A thumb wheel that carries four disc magnets, 25 × 10 mm, under a liquid channel and stays at any angle. Zero is the fixed aluminium ring on which it rubs, 44 to 56 mm across, the top of a boss.

Magnet centres lie at radius 28.5 mm, 90° apart, with their upper faces at 12.5 mm. The ceiling is at 13.5 mm and the surrounding floor 2.5 mm below zero. The round space is 135 mm across; the base is 120 mm wide and open at both sides.

A fixed pivot of 7.92 mm passes through the middle. On it a spring, 12 mm across, presses down with 9 N through a 14 mm shim; the shim's underside belongs at 3 mm, and the pivot's 13.5 mm head ends at 12.5 mm. Turning should take under 3 N. A hand may push the rim down with 100 N. Damp air, splashes; no magnetic material. 20 a year.

PA6 runs dry on aluminium, is non-magnetic and takes epoxy for the magnets. At this number it is milled from plate.

The wheel is 132 mm across, so its rim stands out 6 mm at each side of the base and leaves 3 mm in diameter for the nylon to swell. Thirty-six flutes, 1.5 mm deep, give the thumb a grip.

It is 14 mm thick. A recess under it, 56.5 mm across and 1.5 mm deep, drops over the boss and puts the top at 12.5 mm. The magnet seats are 10 mm deep, so the magnets are flush and 4 mm of nylon remains below, or 2.5 mm over the recess.

The hub is 3 mm thick with an 8 mm bore. A 14.4 mm recess over it centres the shim and clears the pivot's head.

Spring and weight give about 12 N. With friction at 0.3 and a 25 mm radius, that is 90 N mm. Rubbing at the spring's end makes it about 100, or 1.5 N at the rim. Under a hand, the rim drops about 0.4 mm, until the wheel's far side meets the ceiling.

The model, in build123d:

```python
"""Magnet holder, upright, drawn from its underside: the ring on which it rubs is at z = 1.5."""

from build123d import *

LEAD_IN = 0.4  # chamfer of the rim, the bore and the seats
BOND_GAP = 0.1  # a side, round what is bonded into a drilled or milled seat
COLUMN_PITCH = 10
GRID_X = 23.5
MAGNET_X = GRID_X + COLUMN_PITCH / 2  # axis to the magnets' centres
HOLDER_D, HOLDER_T = 132, 14
HOLDER_BORE_D = 8
SKIRT_H, HUB_T = 1.5, 3  # the skirt drops over the boss and centres the wheel roughly, until the pivot is in
HUB_Z = SKIRT_H + HUB_T
FLUTES, FLUTE_D, FLUTE_DEPTH = 36, 8, 1.5
FLUTE_CIRCLE_R = (HOLDER_D + FLUTE_D) / 2 - FLUTE_DEPTH
DRIVE_MAGNETS = 4
DRIVE_MAGNET_D = 25
DRIVE_MAGNET_T = 10
MAGNET_SEAT_D = DRIVE_MAGNET_D + 2 * BOND_GAP
BOSS_D = 56
SKIRT_D = BOSS_D + 0.5
SHIM_D = 14
HUB_RECESS_D = SHIM_D + 0.4  # centres shim and spring for the pivot
UP = (Align.CENTER, Align.CENTER, Align.MIN)
DOWN = (Align.CENTER, Align.CENTER, Align.MAX)


def seat(diameter, depth):
    """Sinks a flat-bottomed hole with its lead-in at each current location."""
    Cylinder(diameter / 2, depth, align=DOWN, mode=Mode.SUBTRACT)
    Cone(diameter / 2, diameter / 2 + LEAD_IN, LEAD_IN, align=DOWN, mode=Mode.SUBTRACT)


with BuildPart() as holder:
    Cylinder(HOLDER_D / 2, HOLDER_T, align=UP)
    chamfer(holder.edges().filter_by(GeomType.CIRCLE), LEAD_IN)
    # Thumb flutes
    with PolarLocations(FLUTE_CIRCLE_R, FLUTES):
        Cylinder(FLUTE_D / 2, HOLDER_T, align=UP, mode=Mode.SUBTRACT)
    # Skirt and hub
    with Locations(Plane.XY.reverse()):
        seat(SKIRT_D, SKIRT_H)
    with Locations((0, 0, HOLDER_T)):
        seat(HUB_RECESS_D, HOLDER_T - HUB_Z)
    with Locations((0, 0, HUB_Z)):
        seat(HOLDER_BORE_D, HUB_T)
    # Magnet seats
    with Locations((0, 0, HOLDER_T)), PolarLocations(MAGNET_X, DRIVE_MAGNETS):
        seat(MAGNET_SEAT_D, DRIVE_MAGNET_T)

result = holder.part
```
